In a bag gripper, a swinging bar carries one row of needles. An air cylinder turns it through a lever, so the needles pull the cloth tight. Two per gripper, 200 a year.

Measured from the bar's middle:
- It turns through 56° in two 12 mm plain bushes, while the cylinder's pull stays nearly level. Their inner faces are 304 mm apart, their outer ends about 330 mm.
- Five needles point down at 0, ±85 and ±140 mm, where a comb has slots for them. Each has an M8 stud 32 mm long and a lock nut 9.2 mm high.
- The lever is welded on at 65 mm to one side. The cylinder pulls it with 1,057 N.
- The cloth pulls each needle with about 100 N, to the same side, 97 mm below the axis.
- 2 million strokes, in dust and among clean pellets.

Flat faces suit both needles and lever, so the bar is square. At 20 mm thick it leaves 12 mm of stud above it, enough for the lock nut. It is 304, which welds well and sheds no rust into the pellets.

The bar bends most at the lever. The nearer bush carries about 1,000 N, 94 mm away; less the two outer needles this gives 84 Nm. With the needles down, that is 84,000 / 1,333 = 63 MPa. As the bar turns, the pull comes to bend it across its corners, and at 45° it is 84,000 / 943 = 89 MPa. Over 2 million strokes such a weld bears about 80 MPa as welded and about 100 MPa with its toe dressed. So the toe must be dressed all round, corners too, and even then there is little to spare.

The bar is sawn from stock, and a journal of 11.94 mm is turned on each end. The shoulders are 303.4 mm apart, so the bar has 0.6 mm of end play between the bushes. The journal nearer the lever bends with about 38 MPa. The five 8.2 mm holes lie evenly about the middle, so the same bar serves either row.

The part in CadQuery (millimetres):

```python
"""Needle bar."""

import cadquery as cq

LEAD_IN = 0.5

FRAME_L = 330
NEEDLE_XS = (-140, -85, 0, 85, 140)
NEEDLE_BAR = 20
HANGER_T = 12
PIVOT_D = 12
NEEDLE_SHOULDER = FRAME_L / 2 - HANGER_T - 1.3
NEEDLE_JOURNAL = PIVOT_D - 0.06
NEEDLE_HOLE = 8.2


journal = cq.Workplane("YZ").circle(NEEDLE_JOURNAL / 2).extrude(FRAME_L / 2, both=True)

bar = (
    cq.Workplane("XY")
    .box(2 * NEEDLE_SHOULDER, NEEDLE_BAR, NEEDLE_BAR)
    .union(journal)
    .faces("<X or >X")
    .edges()
    .chamfer(LEAD_IN)
    .faces(">Z")
    .workplane(origin=(0, 0, 0))
    .pushPoints([(x, 0) for x in NEEDLE_XS])
    .hole(NEEDLE_HOLE)
)

result = bar
```
